- Visible upper hull of a palm-sized quadcopter; it also holds four folding arms on their pivots.
- Datum: centre, floor z 0, nose −y, mm.
- Lower body: seam z 16.5, 29.2 x 31.2; sockets at x, y ±16.7, floor z 12, 3.3 wide. Screws 1.4 x 5 from below, heads at z 11.2.
- Arm drums: 9.8 across, underside z 11.2, top z 19.2, bore 4.0, swing 115° anticlockwise from the diagonals. A sprung V-bump, 270° from each arm, z 12.6–13.1, must hold it against both stops.
- Motor leads cross each drum's rim toward the centre, then drop between fork cheeks topped at z 19.2.
- Camera 7.2 square, y −14.5 to −11.3; lens 6.4, axis z 16.5.
- Boards to hold down: tops z 14.3 and 18.1. Tail socket 6 wide at x −5, top z 17.6.
- Trim panel: eight-sided, 17 across, bar 20 x 5, underside z 23.15 with a pocket 2.4 across and 0.7 deep at its centre, studs 1.4 at x ±5.5.
- 2.4 GHz aerials inside; metallic blue wanted.
- 200,000 a year.

The shell must look clean from above, so every fastening comes from below. I mould it in ABS and spray it blue with mica flake, which lets the aerials work.

A 3.8 mm post hangs from each round cap, 0.1 mm clear of the drum's bore all round, and narrows to 3.2 mm at the tip to find its socket. A 1.1 mm pilot hole takes the screw. The post seats at z 12 while the cap's rim stays at z 19.3, so tightening the screw leaves the drum 0.1 mm free under the rim, and as much over the lower body's face at z 11.1.

Two V-grooves, 0.5 mm deep, lie 9° beyond the arm's stops. The bump therefore rests on a flank and keeps pressing the arm home.

The deck is 1.4 mm thick, which leaves 1.05 mm under the sunk panel. Ribs reach down to the flight board and two studs to the upper board, so closing the hull holds both. A pocket behind the nose rings shuts the camera in.

CAD program (build123d, mm):

```python
"""Top shell."""

import functools
import math
from build123d import *

PIVOT = 16.7  # x and y of the fold pivots
PIVOT_R = PIVOT * math.sqrt(2)
FIRST_CORNER = 225  # front left as seen from in front; the others follow anticlockwise, seen from above
FOLD = 115  # all four arms swing anticlockwise, one to each side of the body
DRAFT = 0.6
SLOPE = math.tan(math.radians(DRAFT))
WALL = 1
PLAY = 0.1  # on each side of a moulded fit
BODY_W, BODY_L, BODY_CORNER = 29.3, 31.3, 1
FLOOR_Z = 11.1
SEAM_Z = 16.5
SCALLOP_D = 10.1
SOCKET_Z, SCREW_Z = 12, 11.2  # seats of the post and of the screw's head
SCREW_L = 5
PILOT_D = 1.1
RIB_Y = 7.2
STUD_D = 1.4  # studs that back the boards
FORK_END_R = 17.8
FORK_GAP = 1.25
FORK_T = 1.1
FORK_Z = 19.2
VENTS = 5
VENT_W = 1.4
VENT_PITCH = 2.6
SEAM_W, SEAM_L = BODY_W - 2 * SLOPE * (SEAM_Z - FLOOR_Z), BODY_L - 2 * SLOPE * (SEAM_Z - FLOOR_Z)
SILL_Z, CAP_Z, CAP_TOP, DECK_Z, CEILING_Z = 18.4, 19.3, 21.8, 23.5, 22.1
CAP_D, CAP_FLAT_D, CAP_BEVEL, CAP_BLEND = 10, 8.5, 0.9, 0.5
SHELF_Y = 12.8
DECK, DECK_DIAGONAL = 12, 13.3  # centre to the deck's sides and to its cut corners
LEAN_SIDE, LEAN_END = 0.3, 0.15  # run of the turret's walls for each mm of height
SPUR_W, SPUR_Z, SPUR_FALL, SPUR_DRAFT = 7.1, 23, 0.78, 5  # ramps from the deck's corners down to the caps
NECK_D, NECK_Z, NECK_FROM = 6.4, 21.2, 15  # round blend from each ramp to its cap
CHANNEL_W, CHANNEL_Z = 2.6, 20.15  # wire way through each neck
HOOD_W, HOOD_Z = 9.5, 21.7
NOSE_RINGS = ((9.4, 16.3), (8.4, 17))  # diameter, distance of the face from the centre
PLINTH, PLINTH_TOP, PLINTH_Z = 9.7, 9, 23.8
PANEL = 8.5
PANEL_Z = 23.15
PANEL_CORNER = 1.12  # distance of a cut corner, as a share of the distance of a side
BAR_L = 20
BAR_W = 5
BAR_TAPER = 0.9
STAKE_X = 5.5
STAKE_D = 1.4
GATE_PAD_D = 2.2  # under the panel's bar
POST_D, POST_TIP_D, POST_LEAD = 3.8, 3.2, 0.6  # the posts, and the lead-in at their tips
NOTCH_DEPTH, NOTCH_Z, NOTCH_BEYOND = 0.5, 14, 9  # each post's two grooves lie so many degrees beyond the stops, so that the tongue stays bent and presses the arm home
HOLD_X = 12.4  # ribs that hold the flight board down
PRESSER_X, PRESSER_Y = 9, -2.2  # two studs hold the WiFi board on its socket and on the barometer's foam
SHELF_Z = 14.7
DETENT_AT = 270
BUMP_REACH = 0.6
BUMP_FLANK = 45
BUMP_NOSE = 0.25
LENS_D = 6.4
CAMERA_W, CAMERA_FRONT, CAMERA_BACK = 7.2, -14.5, -11.3
BOARD_T = 0.8
FLIGHT_REAR = 14.4
FLIGHT_Z = 13.5
FLIGHT_TOP = FLIGHT_Z + BOARD_T
LINK_H = 3
WIFI_Z = FLIGHT_TOP + LINK_H
WIFI_TOP = WIFI_Z + BOARD_T
FLEX_T = 0.3
FLEX_RISE = 0.7
BT_W = 6
BT_H = 3.3
BATTERY_X = -5
UP = (Align.CENTER, Align.CENTER, Align.MIN)


def level(z):
    return Plane.XY.offset(z)


def pivots(z=0):
    """The four fold pivots, each with +x along its open arm."""
    return [Rot(0, 0, FIRST_CORNER + 90 * k) * Pos(PIVOT_R, 0, z) for k in range(4)]


def diagonals():
    return [Rot(0, 0, FIRST_CORNER + 90 * k) for k in range(4)]


def octagon(x, y, diagonal):
    """Corners of a rectangle whose own corners are cut at that distance from its centre."""
    a, b = diagonal * math.sqrt(2) - x, diagonal * math.sqrt(2) - y
    return [(x, a), (b, y), (-b, y), (-x, a), (-x, -a), (-b, -y), (b, -y), (x, -a)]


def badge(half):
    return octagon(half, half, half * PANEL_CORNER)


def bar_outline(length, width):
    """The panel's cross bar narrows toward its ends."""
    x, y = length / 2, width / 2
    return both_sides([(x - 1.5 * BAR_TAPER, -y), (x, BAR_TAPER - y), (x, y - BAR_TAPER), (x - 1.5 * BAR_TAPER, y)])


def both_sides(points):
    """A profile from its right half."""
    return [*points, *((-u, v) for u, v in reversed(points))]


def shell_plan(inset=0, z=SEAM_Z):
    """The body's outline at that height: a rectangle, scalloped round the four drums, with the ends of nose and tail rounded."""
    lean = SLOPE * (z - FLOOR_Z)
    with BuildSketch() as plan:
        Rectangle(BODY_W - 2 * lean - 2 * inset, BODY_L - 2 * lean - 2 * inset)
        with Locations(*pivots()):
            Circle(SCALLOP_D / 2 + lean + inset, mode=Mode.SUBTRACT)
        if not inset:
            rows = plan.vertices().group_by(Axis.Y)
            fillet(rows[0] + rows[-1], BODY_CORNER)
    return plan.sketch


def spur(inset):
    """One ramp, along +x."""
    top, low = SPUR_Z - inset * math.hypot(1, SPUR_FALL), SEAM_Z - 1
    with BuildPart() as ramp:
        with BuildSketch(Plane.XZ):
            Polygon((DECK - 2, low), (DECK_DIAGONAL + (top - low) / SPUR_FALL, low), (DECK_DIAGONAL, top), (DECK - 2, top), align=None)
        extrude(amount=SPUR_W, both=True)
        with BuildSketch(Plane.YZ):
            Polygon(*both_sides([(SPUR_W / 2 - inset + (SPUR_Z - low) * math.tan(math.radians(SPUR_DRAFT)), low), (SPUR_W / 2 - inset, SPUR_Z)]), align=None)
        extrude(amount=PIVOT_R, mode=Mode.INTERSECT)
    return ramp.part


def neck():
    """The blend from a ramp to its cap, along +x."""
    with BuildPart() as blend:
        with BuildSketch(Plane.YZ.offset(NECK_FROM)):
            with Locations((0, NECK_Z - NECK_D / 2)):
                Circle(NECK_D / 2)
        extrude(amount=PIVOT_R - NECK_FROM - CAP_D / 4)
    return blend.part


@functools.cache
def canopy(inset=0):
    """Shelves, turret, ramps and camera hood as one solid; with an inset, the room inside them."""
    low, top = SEAM_Z - bool(inset), DECK_Z - (DECK_Z - CEILING_Z) * inset / WALL
    ramp, blend = spur(inset), neck()
    with BuildPart() as limit:
        extrude(level(low) * shell_plan(inset), CAP_Z - low)
        with BuildSketch(level(CAP_Z)):
            Rectangle(SEAM_W - 2 * inset, SEAM_L - 2 * inset)
        extrude(amount=DECK_Z + 1 - CAP_Z, taper=2 * DRAFT)
        with Locations(*pivots(CAP_Z)):
            Cylinder(SCALLOP_D / 2 + SLOPE * (SEAM_Z - FLOOR_Z) + inset, DECK_Z, align=UP, mode=Mode.SUBTRACT)
    with BuildPart() as form:
        for z in (SILL_Z - 1, top):
            with BuildSketch(level(z)):
                Polygon(*octagon(*(size - inset + lean * (DECK_Z - z) for size, lean in ((DECK, LEAN_SIDE), (DECK, LEAN_END), (DECK_DIAGONAL, LEAN_END)))), align=None)
        loft(ruled=True)
        with BuildSketch(Plane.YZ):  # shelves
            Polygon(*both_sides([(SEAM_L / 2, low), (SEAM_L / 2, SILL_Z - 1.05 * inset), (SHELF_Y, CAP_Z - 1.05 * inset)]), align=None)
        extrude(amount=BODY_W, both=True)
        with Locations(*diagonals()):
            add(ramp)
            if not inset:
                add(blend)
        if not inset:
            with BuildSketch(Plane.XZ.offset(DECK - 1)):  # hood
                Polygon(*both_sides([(HOOD_W / 2 + 0.1, SEAM_Z), (HOOD_W / 2, HOOD_Z - 0.3), (HOOD_W / 2 - 0.3, HOOD_Z)]), align=None)
            extrude(amount=BODY_L / 2)
        add(limit.part, mode=Mode.INTERSECT)
    return form.part


def vee(depth, reach):
    """Corners of the detent's V along +x, from that depth in the post's circle out to that radius; the bump's nose is rounded from it."""
    flank = math.radians(BUMP_FLANK)
    apex = POST_D / 2 - BUMP_REACH - BUMP_NOSE * (1 / math.cos(flank) - 1)
    near = [(apex, 0)] if depth is None else [(POST_D / 2 - depth, side * (POST_D / 2 - depth - apex) / math.tan(flank)) for side in (1, -1)]
    return [*near, *((reach, side * (reach - apex) / math.tan(flank)) for side in (-1, 1))]


def pivot_post():
    """Hangs from a cap, with a groove for the open and for the folded arm."""
    height, lean = CAP_TOP - WALL / 2 - SOCKET_Z, SLOPE * (NOTCH_Z - SOCKET_Z)
    with BuildPart() as groove:
        for z, out in ((SOCKET_Z, -lean), (NOTCH_Z, lean), (SHELF_Z + 0.3, NOTCH_DEPTH + 0.1)):
            with BuildSketch(level(z)):
                with Locations((out, 0)):
                    Polygon(*vee(NOTCH_DEPTH, POST_D / 2 + 0.2), align=None)
        loft(ruled=True)
    with BuildPart() as post:
        with BuildSketch(Plane.XZ):
            Polygon((0, SOCKET_Z), (POST_TIP_D / 2, SOCKET_Z), (POST_D / 2, SOCKET_Z + POST_LEAD), (POST_D / 2 + SLOPE * (height - POST_LEAD), SOCKET_Z + height),
                    (0, SOCKET_Z + height), align=None)
        revolve(axis=Axis.Z)
        with Locations(Rot(0, 0, DETENT_AT - NOTCH_BEYOND), Rot(0, 0, DETENT_AT + FOLD + NOTCH_BEYOND)):
            add(groove.part, mode=Mode.SUBTRACT)
        with Locations((0, 0, SOCKET_Z)):
            Cylinder(PILOT_D / 2, SCREW_Z + SCREW_L + 0.6 - SOCKET_Z, align=UP, mode=Mode.SUBTRACT)
    return post.part


def battery_notch():
    """Way for the battery socket through the tail of both shells."""
    with BuildPart() as notch:
        with BuildSketch(Plane.XZ.offset(-FLIGHT_REAR + 0.5)):
            with Locations((BATTERY_X, 0)):
                Polygon(*both_sides([(BT_W / 2 + PLAY, FLIGHT_TOP - PLAY), (BT_W / 2 + 2 * PLAY, SEAM_Z), (BT_W / 2 + PLAY, FLIGHT_TOP + BT_H + PLAY / 2)]), align=None)
        extrude(amount=-2)
    return notch.part


@functools.cache
def make_top_shell():
    outer, room, post, notch = canopy(), canopy(WALL), pivot_post(), battery_notch()
    with BuildPart() as cap:
        with BuildSketch(Plane.XZ) as side:
            Polygon((0, CAP_Z), (CAP_D / 2, CAP_Z), (CAP_D / 2, CAP_TOP - CAP_BEVEL), (CAP_FLAT_D / 2, CAP_TOP), (0, CAP_TOP), align=None)
            fillet(side.vertices().filter_by(lambda v: v.X > 0 and v.Y > CAP_Z + 0.1), CAP_BLEND)
        revolve(axis=Axis.Z)
        with Locations((-PIVOT_R, 0, 0)):
            add(split(neck(), level(CAP_Z), mode=Mode.PRIVATE))
    with BuildPart() as hollow:
        with Locations((0, 0, CAP_Z)):
            Cylinder(CAP_D / 2 - WALL, CAP_TOP - WALL - CAP_Z, align=UP)
        chamfer(hollow.faces().sort_by(Axis.Z)[-1].edges(), 0.4)
        with BuildSketch(Plane.YZ):
            Polygon(*both_sides([(CHANNEL_W / 2 + 0.1, SEAM_Z), (CHANNEL_W / 2, CHANNEL_Z - 0.55), (CHANNEL_W / 2 - 0.55, CHANNEL_Z)]), align=None)
        extrude(amount=NECK_FROM - 0.5 - PIVOT_R)
        with BuildSketch(Plane.YZ.offset(FORK_END_R + PLAY - PIVOT_R)):  # room for the fork
            Polygon(*both_sides([(FORK_GAP / 2 + FORK_T + 2 * PLAY, SEAM_Z), (FORK_GAP / 2 + FORK_T + PLAY / 2, FORK_Z + PLAY)]), align=None)
        extrude(amount=NECK_FROM - 0.5 - FORK_END_R - PLAY)
    with BuildPart() as shell:
        add(outer)
        with Locations(*pivots()):
            add(cap.part)
        for d, y in NOSE_RINGS:
            with BuildSketch(Plane.XZ.offset(-CAMERA_FRONT)):
                with Locations((0, SEAM_Z)):
                    Circle(d / 2)
                    Rectangle(d, d, align=(Align.CENTER, Align.MAX), mode=Mode.SUBTRACT)
            extrude(amount=y + CAMERA_FRONT)
            chamfer(shell.edges().filter_by(GeomType.CIRCLE).filter_by_position(Axis.Y, -y - 0.01, -y + 0.01).filter_by(lambda e: abs(e.radius - d / 2) < 0.01), 0.25)
        for half, z in ((PLINTH, DECK_Z), (PLINTH_TOP, PLINTH_Z)):
            with BuildSketch(level(z)):
                Polygon(*badge(half), align=None)
        loft(ruled=True)
        with BuildSketch(level(PANEL_Z)):  # seat of the panel
            Polygon(*badge(PANEL + PLAY), align=None)
            Polygon(*bar_outline(BAR_L + 2 * PLAY, BAR_W + 2 * PLAY), align=None)
            Circle(GATE_PAD_D / 2, mode=Mode.SUBTRACT)
        extrude(amount=1, mode=Mode.SUBTRACT)
        add(room, mode=Mode.SUBTRACT)
        with Locations(*pivots()):
            add(hollow.part, mode=Mode.SUBTRACT)
            add(post)
        with BuildSketch(level(CEILING_Z + 0.2)):  # rib behind the camera
            with Locations((0, CAMERA_BACK + 0.3)):
                Rectangle(CAMERA_W - 2, 1.7)
        extrude(amount=WIFI_TOP + FLEX_RISE + FLEX_T - CEILING_Z, taper=DRAFT)
        with BuildSketch(level(SEAM_Z)):  # camera pocket
            with Locations((0, (CAMERA_FRONT + CAMERA_BACK) / 2)):
                Rectangle(CAMERA_W + 3 * PLAY, CAMERA_BACK - CAMERA_FRONT + 2.6 * PLAY)
        extrude(amount=HOOD_Z - WALL - SEAM_Z, taper=DRAFT, mode=Mode.SUBTRACT)
        for wider, deeper, z in ((1.2, 1.6, SEAM_Z), (0, 0, CAP_Z + 0.4)):  # its lead-in
            with BuildSketch(level(z)):
                with Locations((0, CAMERA_FRONT)):
                    Rectangle(CAMERA_W + wider, CAMERA_BACK - CAMERA_FRONT + deeper, align=(Align.CENTER, Align.MIN))
        loft(ruled=True, mode=Mode.SUBTRACT)
        with BuildSketch(Plane.XZ.offset(-CAMERA_FRONT - 0.5)):
            with Locations((0, SEAM_Z)):
                Circle(LENS_D / 2 + PLAY)
        extrude(amount=LENS_D, mode=Mode.SUBTRACT)
        with BuildSketch(level(SEAM_Z)):  # ribs on the walls, which reach on down to the flight board
            with GridLocations(HOLD_X + SEAM_W / 2 - WALL / 2, 2 * RIB_Y, 2, 2):
                Rectangle(SEAM_W / 2 - WALL / 2 - HOLD_X, WALL)
        extrude(amount=CAP_Z - WALL / 2 - SEAM_Z)
        with BuildSketch(level(SEAM_Z)):
            with GridLocations(HOLD_X + SEAM_W / 2 - WALL - PLAY, 2 * RIB_Y, 2, 2):
                Rectangle(SEAM_W / 2 - WALL - PLAY - HOLD_X, WALL)
        extrude(amount=FLIGHT_TOP - SEAM_Z, taper=2 * DRAFT)
        with Locations((PRESSER_X, PRESSER_Y, WIFI_TOP), (-PRESSER_X, PRESSER_Y, WIFI_TOP)):
            Cone(STUD_D / 2 - 0.1, STUD_D / 2, CEILING_Z - WIFI_TOP, align=UP)
        with BuildSketch(level(SEAM_Z)):  # vents in the tail's shelf
            with Locations((0, (SHELF_Y + SEAM_L / 2 - WALL) / 2)), GridLocations(VENT_PITCH, 0, VENTS, 1):
                SlotOverall(SEAM_L / 2 - WALL - SHELF_Y - PLAY, VENT_W, rotation=90)
        extrude(amount=CAP_Z - SEAM_Z, mode=Mode.SUBTRACT)
        add(notch, mode=Mode.SUBTRACT)
        with Locations((STAKE_X, 0, CEILING_Z), (-STAKE_X, 0, CEILING_Z)):
            Cylinder(STAKE_D / 2 + PLAY, 2, align=UP, mode=Mode.SUBTRACT)
    return shell.part


result = make_top_shell()
```
